- The middle member of a two-axis joint, which lets a propeller duct tilt on an underwater vehicle's tail.
- Datum: the point where both axes cross, on the hull's centre line.
- Inside it stands a fixed post of 18 mm diameter. Vertical pivots sit in plain bushes in the post, for 4 mm journals; the bushes' flanges reach 9.35 mm from the datum.
- Outside it the duct's hub hangs on two horizontal stainless pins with 4 mm journals. Steering links' ball ends swing round the ring, their inner faces 14.0 mm from the datum.
- Travel: 7 degrees on each axis, with a hard stop at 10.
- A knock on the duct brings about 390 N through the two horizontal pins.
- Always in sea water, without grease.
- 10 a year.

There are less than 5 mm between the post's bushes and the links, and the ring must hold four pivots in them. It is turned from 316: strong enough for short threads, and the same metal as the pins, so they don't corrode each other.

The bore is 20.2 mm. The outside is part of a sphere of 13.9 mm radius, so it keeps 0.1 mm from the ball ends however the joint tilts. A plain cylinder of that width would strike them.

Width is 9 mm. At the 10 degree stop the bore's edge comes to 10.1 cos 10° - 4.5 sin 10° = 9.17 mm from the axis, and the post is at 9. An 11 mm ring would touch.

Top and bottom have M5x0.5 threads with countersinks, so the yaw pins' heads lie flush. The sides are bored 5.5 mm for flanged bushes, with spot faces that sink their flanges.

The part in FreeCAD (millimetres):

```python
"""Gimbal ring."""

import math
import FreeCAD as App
import Part
from FreeCAD import Vector

RING_R = 13.9
RING_BORE_R = 10.1
RING_W = 9
PIVOT_FLANGE_D = 7.5
PIVOT_FLANGE_T = 0.75
PIVOT_THREAD = 5
RING_SEAT_R = 13.55
RING_HEAD_D = 6
PIVOT_BUSH_D = 5.5


def polar(r, angle):
    return r * math.cos(math.radians(angle)), r * math.sin(math.radians(angle))


def radial(x, angle, r):
    return Vector(x, *polar(r, angle)), Vector(0, *polar(1, angle))


RING_SEATS = [radial(0, a, RING_R - PIVOT_FLANGE_T) for a in (0, 180)]
YAW_SEATS = [radial(0, a, RING_SEAT_R) for a in (90, 270)]


def drill(part, places, d, depth):
    return part.cut([Part.makeCylinder(d / 2, depth, point, outward * -1) for point, outward in places])


def spot_face(part, places, d, height=20):
    return part.cut([Part.makeCylinder(d / 2, height, point, outward) for point, outward in places])


half = RING_W / 2
edge = math.sqrt(RING_R**2 - half**2)
profile = Part.Wire([
    Part.makeLine(Vector(-half, RING_BORE_R, 0), Vector(-half, edge, 0)),
    Part.Arc(Vector(-half, edge, 0), Vector(0, RING_R, 0), Vector(half, edge, 0)).toShape(),
    Part.makeLine(Vector(half, edge, 0), Vector(half, RING_BORE_R, 0)),
    Part.makeLine(Vector(half, RING_BORE_R, 0), Vector(-half, RING_BORE_R, 0)),
])
ring = Part.Face(profile).revolve(Vector(0, 0, 0), Vector(1, 0, 0), 360)

head_r = RING_HEAD_D / 2 + 1
ring = ring.cut([
    Part.makeCone(0, head_r, head_r, point + outward * (1 - head_r), outward)
    for point, outward in YAW_SEATS
])
ring = drill(ring, YAW_SEATS, PIVOT_THREAD, 5)
ring = spot_face(ring, RING_SEATS, PIVOT_FLANGE_D + 0.3, 2)
ring = drill(ring, RING_SEATS, PIVOT_BUSH_D, 4)

result = ring
Part.show(result)
```
